- Case of a sealed 2 V gel lead-acid cell. It holds plates and acid, and stands upright in a steel rack.
- Datum: centre of the underside; x along the wide side, z up.
- Rack space: 206 x 145 mm.
- Lid: seats at z = 625. Its groove is 16.5 mm deep, between a skirt 200.4 x 139.4 mm inside and a lip 193 x 132 mm outside. The lip reaches 3 mm lower.
- Plates: 13, in a stack 116.4 mm thick, with separators 182 mm wide. Their feet stand at z = 20. Seven plates have feet only at x = ±24 and ±72, each 18 mm wide. Total weight is about 300 N.
- Packing shims: outer faces at y = ±61.0 at z = 20, ±65.5 at z = 539.
- Side shims: outer faces at x = ±94.8 at z = 398, ±96.7 at z = 618.
- Gas pressure: up to 25 kPa.
- Acid inside, -20 to 55 °C; must not feed a fire.
- 30,000 a year.

The case must hold 25 kPa and a 116.4 mm stack in a space 145 mm deep. I injection mould it in flame-retardant ABS, open at the top.

- **Draft, 0.5°.** The mouth is 133.4 mm deep inside and the plates' feet have 122.6 mm. At 1° they would have 112 mm, too little for the stack.
- **Walls, 5.9 mm.** At 25 kPa a 1 mm strip across the wide wall, held at its ends, takes 0.025 x 189² / 12 = 74 N mm, or about 13 MPa. As the corners also turn, the estimated depth at half height is 147 mm, 2 mm over the rack space; this is to be tested.
- **Floor ribs.** Four ribs, 48 mm apart, run front to back, so each one crosses every plate.
- **Tongue.** It is 15 mm high and about 2.5 mm thick, with roughly 0.5 mm a side for glue.
- **Underside.** The gate scar sits in a moulded dish inside a 3 mm relief, clear of the rack. The floor steps up over the relief and stays 5.8 mm thick there, or 4.3 mm at the dish.

The part in CadQuery (millimetres):

```python
"""Container."""

import cadquery as cq
from math import radians, tan

WIDTH = 206
DEPTH = 145
LID_TOP = 646
CORNER_R = 8
CASE_DRAFT = 0.5
RELIEF_W, RELIEF_H, RELIEF_SLOPE, RELIEF_R = 70, 3, 30, 10
LID_H = 21
DRAFT = 1
SKIRT_DRAFT = 0.5
ROOT_R = 0.8
WALL = 5.8
INNER_R = 2
DISH_D, DISH_H = 20, 1.5  # a dish in the relief's roof hides the sprue's scar
TONGUE_T = 2.5
TONGUE_H = 15
TONGUE_LEAD = 0.8
REST_TOP, REST_T, REST_PITCH, RESTS = 20, 2.6, 48, 4  # floor ribs that carry all plates
SEAM_Z = LID_TOP - LID_H


def ridge(width, height, slope, z):
    """A bar along y that stands on height z, with sides that lean in at the slope."""
    top = width / 2 - height / tan(radians(slope))
    return (
        cq.Workplane("XZ", origin=(0, 0, z))
        .polyline([(-width / 2, 0), (width / 2, 0), (top, height), (-top, height)])
        .close()
        .extrude(DEPTH, both=True)
    )


def footprint(inset):
    """The outline of the case, drawn in by inset."""
    return (
        cq.Sketch()
        .rect(WIDTH - 2 * inset, DEPTH - 2 * inset)
        .vertices()
        .fillet(max(CORNER_R - inset, INNER_R))
    )


def case_form(inset, top):
    """The container's tapered outside, or with an inset its inside."""
    width, depth, height = WIDTH - 2 * inset, DEPTH - 2 * inset, top - inset
    narrowing = 2 * height * tan(radians(CASE_DRAFT))
    form = (
        cq.Workplane(cq.Plane((0, 0, top), (1, 0, 0), (0, 0, -1)))
        .rect(width, depth)
        .workplane(offset=height)
        .rect(width - narrowing, depth - narrowing)
        .loft()
        .cut(ridge(RELIEF_W + inset / 2, RELIEF_H, RELIEF_SLOPE, inset))
    )
    form = form.edges("|Y").filter(lambda e: abs(e.Center().x) < RELIEF_W).fillet(RELIEF_R)
    sides = form.faces().filter(lambda f: abs(f.normalAt().z) < 0.1)
    return sides.edges().filter(lambda e: e.Center().z < top - 1).fillet(CORNER_R - inset)


outside, inside = case_form(0, SEAM_Z), case_form(WALL, SEAM_Z + TONGUE_H)

rest = ridge(REST_T, REST_TOP - WALL, 90 - DRAFT, WALL).union(
    ridge(REST_T + ROOT_R, ROOT_R, 45, WALL)
)
rests = cq.Workplane("XY").rarray(REST_PITCH, 1, RESTS, 1).eachpoint(rest.val())
room = inside.cut(rests)

dish = cq.Solid.makeCone(
    DISH_D / 2,
    DISH_D / 2 - DISH_H * tan(radians(90 - RELIEF_SLOPE)),
    DISH_H,
    pnt=cq.Vector(0, 0, RELIEF_H),
)
tongue = (
    cq.Workplane("XY", origin=(0, 0, SEAM_Z))
    .placeSketch(footprint(WALL - TONGUE_T))
    .extrude(TONGUE_H, taper=SKIRT_DRAFT)
)
container = (
    outside.cut(cq.Workplane(obj=dish))
    .union(tongue)
    .cut(room)
    .faces(">Z")
    .edges()
    .chamfer(TONGUE_LEAD)
)

result = container
```
